- The housing of a robot's last joint. It turns the drive through a right angle and carries a reducer with a hook on it.
- Datum: where the two shaft axes cross. The input runs along x from the forearm at −x; the output runs along z and leaves toward −z.
- Forearm end, at x = −88 mm: a flat face about 103 mm (y) by 98 mm (z) with six M6 threads at y = ±41 and z = −28, 0, 28. Screws are put in from the wrist's side.
- Input cartridge: 40 mm spigot, 50 mm long from that face, with four M4 screws on a 49 mm circle at 45°.
- Reducer, seated at z = −45 mm: 100 mm flange, 72 mm pilot 20 mm deep, eight M4 on a 90 mm circle from 22.5°.
- Bevel wheel: 47 mm across, with a 24 mm hub ending at z = 26 mm. Its shaft ends in a 10 × 22 × 6 mm bearing from z = 27 mm, which must float.
- Load: 20 kg, 300 mm off the output axis; 200 Nm peak about z.
- Grease inside, solvent mist outside. 150 a year.

Two bores must cross squarely inside a body that wipes clean. At 150 a year I sand cast it in A356 round an L-shaped core and mill the seats. Paint protects the outside.

A 112 mm drum gives the reducer's 100 mm flange a full seat, and a neck blends into the forearm's outline. From the drum's face the bores step down: 72 mm for the pilot, 54 mm for the bevel wheel, 30 mm for its hub and 22.02 mm for the tail bearing. The last has 0.3 mm of end room, so the shaft can grow. The 40 mm cartridge bore meets the wheel's chamber.

The peak torque pulls on one row of three screws: 200 / (3 × 0.082) ≈ 810 N each, easy for M6. They pass through a 12 mm flange. Their heads lie in 18 mm wide scallops that run out over the drum, which gives a driver room and lets paint wipe off.

Two plugged M6 holes in the nose reach the gear chamber.

The part in FreeCAD (millimetres):

```python
"""Wrist housing."""

import math
import FreeCAD as App
import Part
from FreeCAD import Vector

FOREARM = 1000
DRAFT = 1.2
THREAD = {4: (0.7, 4.5), 6: (1, 6.6)}  # pitch, clearance hole
LEAD_IN = 0.5
SLIDING, FLOAT = 0.02, 0.3  # a floating bearing's play in its seat, across and along
FOREARM_END = 912
DRUM_R, DRUM_FACE, DRUM_SHOULDER, DRUM_CROWN, NECK = 56, -45, 12, 44, FOREARM_END - FOREARM
WRIST_SCREWS, NECK_FLANGE, SCALLOP = [(y, z) for y in (-41, 41) for z in (-28, 0, 28)], 12, (18, 34, 35)  # scallop: wide, long, floor
RUN_OUT_AT, RUN_OUT_SLOPE = -60, 14  # where a scallop's floor starts to climb to the drum
SIDE_FLUTE, CHEEK_HOLES = (-30, 36, 29), [(-45, -22), (-45, 22), (24, 0)]  # on the wrist's outer side: where a flute starts; x and y of three small holes
WAVE_PILOT, WAVE_DEPTH, WAVE_CIRCLE = 72, 20, 90
CHAMBER, TAIL_BEARING, TAIL_AT = (54, 21), (10, 22, 6), 27
CARTRIDGE_D, CARTRIDGE_CIRCLE = 40, 49
WRIST_PLUGS = (-20, -9)
NECK_ROWS = [(NECK - 8, 104, -50, 50, 19), (NECK + 14, 104, -50, 50, 19), (-48, 94, -42, 45, 22), (-6, 96, -40, 38, 30)]  # x, high, from and to along z, corner


def sind(a):
    return math.sin(math.radians(a))


def cosd(a):
    return math.cos(math.radians(a))


def around(circle, count, first=0):
    """Points on a bolt circle."""
    return [(circle / 2 * cosd(first + 360 * k / count), circle / 2 * sind(first + 360 * k / count)) for k in range(count)]


def grid(wide, high, at=(0, 0)):
    """The four corners of a rectangle."""
    return [(at[0] + a * wide / 2, at[1] + b * high / 2) for a, b in ((1, 1), (-1, 1), (-1, -1), (1, -1))]


def plane(origin, x_dir, z_dir):
    """The placement of a plane with the given x direction and normal."""
    x, z = Vector(*x_dir), Vector(*z_dir)
    return App.Placement(Vector(*origin), App.Rotation(x, z.cross(x), z, "ZXY"))


XY = App.Placement()
XZ = plane((0, 0, 0), (1, 0, 0), (0, -1, 0))


def profile(corners, place=XY):
    """A closed wire through (x, y) or (x, y, corner radius) on a plane."""
    points = [place.multVec(Vector(c[0], c[1], 0)) for c in corners]
    bends = []
    for k, c in enumerate(corners):
        point = points[k]
        if len(c) < 3:
            bends.append((point, None, point))
            continue
        a = (points[k - 1] - point).normalize()
        b = (points[(k + 1) % len(points)] - point).normalize()
        half = a.getAngle(b) / 2
        reach = c[2] / math.tan(half)
        middle = point + (a + b).normalize() * (c[2] / math.sin(half) - c[2])
        bends.append((point + a * reach, middle, point + b * reach))
    edges = []
    for k, (start, middle, end) in enumerate(bends):
        edges.append(Part.LineSegment(bends[k - 1][2], start).toShape())
        if middle is not None:
            edges.append(Part.Arc(start, middle, end).toShape())
    return Part.Wire(edges)


def oblong(wide, high, radius, at=(0, 0)):
    """Corners of a rounded rectangle, for profile."""
    return [(*corner, radius) for corner in grid(wide, high, at)]


def turned(outline, place=XY):
    """An outline of (diameter, z) revolved about a plane's normal."""
    face = Part.Face(profile([(d / 2, z) for d, z in outline], XZ))
    return face.revolve(Vector(0, 0, 0), Vector(0, 0, 1), 360).transformed(place.toMatrix())


def disc(d, start, end, place=XY):
    return turned([(0, start), (d, start), (d, end), (0, end)], place)


def beyond(origin, normal, deep=800, reach=800):
    """All that lies over a plane."""
    box = Part.makeBox(2 * reach, 2 * reach, deep, Vector(-reach, -reach, 0))
    place = App.Placement(Vector(*origin), App.Rotation(Vector(0, 0, 1), Vector(*normal)))
    return box.transformed(place.toMatrix())


def drilled(place, points, d, depth, drill=0, deep=0):
    """What the drills and taps take away."""
    outline = [(0, 1), (d, 1), (d, -depth)]
    if drill:
        outline += [(drill, -depth), (drill, -deep)]
    else:
        drill, deep = d, depth
    outline.append((0, -deep - 0.3 * drill))
    return [turned(outline, place * App.Placement(Vector(x, y, 0), App.Rotation())) for x, y in points]


def tapped(place, points, m, depth):
    pitch = THREAD[m][0]
    return drilled(place, points, m, depth, round(m - pitch + 0.001, 1), depth + 2 * pitch)


def clear(place, points, m, depth):
    return drilled(place, points, THREAD[m][1], depth)


def seat(place, steps):
    """A stepped bore of (diameter, depth) against the plane's normal, with a lead-in at its mouth."""
    outline, top = [(0, 1), (steps[0][0] + 2 * LEAD_IN + 2, 1), (steps[0][0], -LEAD_IN), (steps[0][0], -steps[0][1])], steps[0][1]
    for d, deep in steps[1:]:
        outline, top = outline + [(d + 2 * LEAD_IN, -top), (d, -top - LEAD_IN), (d, -deep)], deep
    return turned(outline + [(0, -top)], place)


DRUM_SEAT = plane((0, 0, DRUM_FACE), (1, 0, 0), (0, 0, -1))
NECK_FACE = plane((NECK, 0, 0), (0, 1, 0), (-1, 0, 0))


def wrist_skin():
    sections = []
    for x, high, z0, z1, corner in NECK_ROWS:
        half = [(high / 2, z0 + 1.5, corner), (high / 2, z1 - 1.5, corner)]
        corners = [(0, z0)] + half + [(0, z1)] + [(-y, z, r) for y, z, r in half[::-1]]
        sections.append(profile(corners, plane((x, 0, 0), (0, 1, 0), (1, 0, 0))))
    neck = Part.makeLoft(sections, True, True)
    outline = [(0, DRUM_FACE), (DRUM_R, DRUM_FACE), (DRUM_R, DRUM_SHOULDER, 24), (22, DRUM_CROWN - 1, 20), (0, DRUM_CROWN)]
    drum = Part.Face(profile(outline, XZ)).revolve(Vector(0, 0, 0), Vector(0, 0, 1), 360)
    return neck.fuse(drum).removeSplitter().cut(beyond((NECK, 0, 0), (-1, 0, 0)))


def scallop(z):
    """The pocket in which a wrist screw's head lies, seen along y."""
    wide, long, _ = SCALLOP
    x = NECK + NECK_FLANGE
    return [(x, z - wide / 2, 3), (x + long, z - wide / 2, wide / 2 - 0.1), (x + long, z + wide / 2, wide / 2 - 0.1), (x, z + wide / 2, 3)]


def run_outs():
    """The cast ramps that lead each scallop out over the drum, and the flutes beside the outer cheek."""
    ramps = []
    high = 30
    spread = high * math.tan(math.radians(2 * DRAFT))
    for y, z in WRIST_SCREWS:
        side = math.copysign(1, y)
        foot = (RUN_OUT_AT, side * SCALLOP[2], z)
        top = (RUN_OUT_AT, side * (SCALLOP[2] + high), z)
        wide = SCALLOP[0] - 2
        groove = Part.makeLoft([
            profile(oblong(110, wide, 7, (55, 0)), plane(foot, (1, 0, 0), (0, side, 0))),
            profile(oblong(110 + 2 * spread, wide + 2 * spread, 7 + spread, (55, 0)), plane(top, (1, 0, 0), (0, side, 0))),
        ], True, True)
        ramps.append(groove.common(beyond(foot, (-sind(RUN_OUT_SLOPE), side * cosd(RUN_OUT_SLOPE), 0))))
    for side in (1, -1):
        start = (SIDE_FLUTE[0], side * SIDE_FLUTE[1], SIDE_FLUTE[2])
        walls = [(sind(RUN_OUT_SLOPE), side * cosd(RUN_OUT_SLOPE), 0), (0, side * sind(RUN_OUT_SLOPE), cosd(RUN_OUT_SLOPE)), (cosd(30), side * sind(30), 0)]
        floor, wall, end = (beyond(start, normal, 90, 90) for normal in walls)
        ramps.append(floor.common(wall).common(end))
    return ramps


DRUM_STEPS = [(WAVE_PILOT, WAVE_DEPTH + 1), (CHAMBER[0], CHAMBER[1] - DRUM_FACE), (30, TAIL_AT - DRUM_FACE), (TAIL_BEARING[1] + SLIDING, TAIL_AT + TAIL_BEARING[2] + FLOAT - DRUM_FACE)]
TAIL_RELIEF = (16, DRUM_STEPS[-1][1] + 2)
WRIST_NOSE = plane((DRUM_R, 0, 0), (0, 0, 1), (1, 0, 0))
CHEEK = plane((0, 0, DRUM_CROWN + 1), (1, 0, 0), (0, 0, 1))
WRIST_HOLES = dict(
    drum=[tapped(DRUM_SEAT, around(WAVE_CIRCLE, 8, 22.5), 4, 12)],
    neck=[clear(NECK_FACE, WRIST_SCREWS, 6, NECK_FLANGE + 1), tapped(NECK_FACE, around(CARTRIDGE_CIRCLE, 4, 45), 4, 9)],
    jig=[tapped(WRIST_NOSE, [(z, 0) for z in WRIST_PLUGS], 6, 9),
         drilled(WRIST_NOSE, [(z, 0) for z in WRIST_PLUGS], 3, DRUM_R - CHAMBER[0] / 2 + 1),
         drilled(CHEEK, CHEEK_HOLES, 4, 9)])


def make_wrist_housing():
    wrist = wrist_skin()
    wrist = wrist.cut(seat(DRUM_SEAT, DRUM_STEPS))
    wrist = wrist.cut(disc(TAIL_RELIEF[0], -TAIL_RELIEF[1], 0, DRUM_SEAT))
    wrist = wrist.cut(seat(NECK_FACE, [(CARTRIDGE_D, -NECK - 16)]))
    for ramp in run_outs():
        wrist = wrist.cut(ramp)
    for y, z in WRIST_SCREWS:
        floor = plane((0, math.copysign(SCALLOP[2], y), 0), (1, 0, 0), (0, -1, 0))
        pocket = Part.Face(profile(scallop(z), floor)).extrude(Vector(0, math.copysign(70 - SCALLOP[2], y), 0))
        wrist = wrist.cut(pocket)
    for groups in WRIST_HOLES.values():
        for holes in groups:
            for tool in holes:
                wrist = wrist.cut(tool)
    return wrist.removeSplitter()


result = make_wrist_housing()
Part.show(result)
```
